Sheet for the core of a ten-pole rotor. The core is 22.4 mm long and is pressed on a shaft seat with a straight knurl, 16.08 mm across its ground crests. It carries two rows of ten magnets, glued to its outside. Each magnet spans 32° and has an inner radius of 12.92 mm.

The second row must stand 3° round from the first, to smooth the torque. So the core is made as two equal halves, and the press tool must be able to set them at that angle while it pushes them on. I'd like one sheet to serve both halves.

The magnets must find their pitch without a separate jig. Peak torque is 2.2 N m, and the speed reaches 6,500 rpm. Production is 60,000 rotors a year.

One sheet can serve both halves if half the core is turned over. The two rod holes, 2 mm across on a 21 mm circle, therefore sit 1.5° off the centreline of the magnets. Turned over and set round by 3°, they line up with those of the other half, and two straight rods in the press tool fix the step.

The sheet is 0.35 mm M270-35A, stamped, stacked and bonded in the die as two packs of 32.

The outside is 25.8 mm, which leaves 0.02 mm for glue under the magnets. Ten ribs, 0.7 mm wide and 0.6 mm high, stand in the 4° gaps between them. Each magnet has about 0.1 mm of play to a rib, so the ribs set the pitch.

The bore is 16 mm and may run 0.055 mm over. On a 16.08 mm seat it is then always at least 0.025 mm tight.

CAD program (FreeCAD, mm):

```python
"""Rotor lamination."""

import math
import FreeCAD as App
import Part
from FreeCAD import Vector

LAM_T = 0.35
POLES, ROW_SKEW = 10, 3
CORE_D, CORE_BORE, CORE_RIB = 25.8, 16, (0.7, 0.6)
ROD_HOLE, ROD_PCD = 2, 21  # for the two rods of the press tool


def polar(r, angle):
    return r * math.cos(math.radians(angle)), r * math.sin(math.radians(angle))


def circle_of(pcd, count, start):
    return [polar(pcd / 2, start + 360 / count * k) for k in range(count)]


ROD_HOLES = circle_of(ROD_PCD, 2, ROW_SKEW / 2)  # with one half turned over, they line up at the skew

core = Part.makeCylinder(CORE_D / 2, LAM_T)
rib = Part.makeBox(2 * CORE_RIB[1], CORE_RIB[0], LAM_T,
                   Vector(CORE_D / 2 - CORE_RIB[1], -CORE_RIB[0] / 2, 0))
ribs = [rib.rotated(Vector(0, 0, 0), Vector(0, 0, 1), 180 / POLES + 360 / POLES * k)
        for k in range(POLES)]  # ribs set the magnets' pitch
lamination = core.multiFuse(ribs).removeSplitter()

lamination = lamination.cut(Part.makeCylinder(CORE_BORE / 2, LAM_T))
for x, y in ROD_HOLES:
    lamination = lamination.cut(Part.makeCylinder(ROD_HOLE / 2, LAM_T, Vector(x, y, 0)))

result = lamination.removeSplitter()
Part.show(result)
```
